A transformer's 400 V terminals pass through its earthed steel cover. This part insulates one of them above the cover, in rain and sun. Heights are from the cover's upper face.

- The cover is 5 mm thick, with a hole of 45 mm.
- A rubber gasket, 43 × 70 mm and 4 mm thick, lies on the cover and is squeezed to 3.2 mm.
- A second insulator under the cover has a recess 45 mm across, open from −7 to −21 mm.
- A 20 mm brass stem passes through both and draws them together on the cover.
- At 66 mm a brass cap, 44 mm across, sits on top. Its recess, 35 mm across, presses a rubber seal down round the stem.
- Neighbouring terminals are 110 mm away; stay within 100 mm across.
- Voltage class 1 kV. Air from −25 to +40 °C, oil up to 100 °C.
- 6,000 a year, for 25 years' service without upkeep.

Twenty-five years of sun and rain on a live surface call for glazed porcelain. The stem only presses the part together, which suits a brittle material. Every section is round, so it is turned in clay, glazed and fired.

Firing can change a size by some 3 %, or 1.3 mm on the 42 mm spigot. The spigot has 3 mm of play in the cover's hole, and the 23 mm bore has 3 mm on the stem.

The spigot goes down to −18 mm, 11 mm into the lower insulator's recess. A path from the stem to the edge of the steel hole must therefore go round its end.

The foot is 70 mm across, to cover the gasket. Above it the body narrows to 54 mm under a shed of 68 mm, which keeps a ring 7 mm wide out of the rain. From cap to gasket the surface path is about 75 mm. The top is 44 mm across, like the cap, and carries it on its rim.

The model, in OpenSCAD:

```openscad
// LV insulator.

$fn = 96;

SQUEEZED = 0.8;  // a flat seal's seat, as a share of its free thickness
SEAT_T = 4;
SEAT = SQUEEZED * SEAT_T;
LV_D = 70;
LV_HEAD_D = 44;
LV_TOP = 66;
LV_FOOT_TOP = 17;
LV_CONE_Z = 20;
LV_CONE_D = [64, 54];
LV_SHED_Z = 47;
LV_SHED_D = 68;
LV_SHED_LIP = 5;
LV_BORE = 23;
LV_SPIGOT_D = 42;
LV_SPIGOT_L = 18;

function unit(v) = v / norm(v);

// The arc of a radius that rounds corner p between its neighbours a and b.
function rounded(a, p, b, radius) =
    let (
        u = unit(a - p),
        w = unit(b - p),
        half = acos(u * w) / 2,
        centre = p + unit(u + w) * radius / sin(half),
        start = p + u * radius / tan(half) - centre,
        from = atan2(start[1], start[0]),
        turn = sign(cross(p - a, b - p)) * (180 - 2 * half),
        steps = ceil($fn * abs(turn) / 360)
    )
    [for (i = [0 : steps]) centre + radius * [cos(from + turn * i / steps), sin(from + turn * i / steps)]];

// A closed outline through corners [u, v], or [u, v, radius] where it is rounded.
module profile(corners) {
    n = len(corners);
    points = [for (corner = corners) [corner[0], corner[1]]];
    polygon([
        for (i = [0 : n - 1])
            each len(corners[i]) == 3
                ? rounded(points[(i + n - 1) % n], points[i], points[(i + 1) % n], corners[i][2])
                : [points[i]]
    ]);
}

// A round piece from its half section [r, z].
module turned(corners) {
    rotate_extrude() profile(corners);
}

bore = LV_BORE / 2;
spigot = LV_SPIGOT_D / 2;
r = LV_D / 2;
head = LV_HEAD_D / 2;

turned([
    [bore, -LV_SPIGOT_L],
    [spigot, -LV_SPIGOT_L, 2],
    [spigot, SEAT],
    [r, SEAT, 1.5],
    [r, LV_FOOT_TOP, 4],
    [LV_CONE_D[0] / 2, LV_CONE_Z, 3],
    [LV_CONE_D[1] / 2, LV_SHED_Z, 1],
    [LV_SHED_D / 2, LV_SHED_Z, 2],
    [LV_SHED_D / 2, LV_SHED_Z + LV_SHED_LIP, 3],
    [head, LV_TOP],
    [bore, LV_TOP]
]);
```
